Two 608 ball bearings, stacked in one seat, carry the ball screw that raises and lowers the head of a screw-locking machine. This part keeps their outer rings in the seat. The datum is the bearing block's top face.
- The seat is 22 mm across. A shim on the upper bearing brings the stack level with the datum. Press it only outside 19 mm diameter, where the outer ring has its flat face.
- The block's face is 44 mm wide and reaches 16 mm ahead of the screw's axis. It has four M3 threads, 32 x 18 mm apart about that axis.
- A locknut, 15 mm over its corners, turns with the screw and stands 5.7 mm above the datum. A 25 mm coupling turns 6.7 mm above it.
- Upward thrust: 170 N rated, 340 N at the motor's peak.
- Surroundings: indoors, some grease.
- Yearly need: 300.

When the head presses on the work, the screw pushes both bearings up against this cap. It is a flat plate of 42 x 30 x 2 mm, laser cut from stainless 304 and tumbled. It needs no coating, so the face that meets the shim stays bare metal.

The 19 mm bore makes the cap bear on the outer ring alone, and gives the locknut's corners 2 mm all round.

Four M3 screws share the peak, 340/4 = 85 N each. The weakest section is beside the bore, where 11 mm of width is left. If the screws merely held the cap down, the bending there would be 170 × 9.5/(11 × 2²/6) ≈ 220 MPa at the peak, about the yield of 304, and half that at the rated thrust. The screws also clamp the cap's margin to the block, which lowers the stress. The peak case should be tested.

The part in OpenSCAD (millimetres):

```openscad
// Bearing cap.

$fn = 96;

SIDES = [-1, 1];
THICK = 2;
BEARING_CAP = [42, 30];
BEARING_CAP_HOLES = [32, 18];
CORNER_R = 3;
BORE = 19;
CLEARANCE = 3.4;  // M3


module grid(dx, dy) {
    for (a = SIDES, b = SIDES)
        translate([a * dx / 2, b * dy / 2])
            children();
}


// A rectangle with corners of radius r.
module rounded_rectangle(size, r) {
    offset(r = r)
        square([size[0] - 2 * r, size[1] - 2 * r], center = true);
}


module cap() {
    linear_extrude(height = THICK)
        difference() {
            rounded_rectangle(BEARING_CAP, CORNER_R);
            circle(d = BORE);
            grid(BEARING_CAP_HOLES[0], BEARING_CAP_HOLES[1])
                circle(d = CLEARANCE);
        }
}


cap();
```
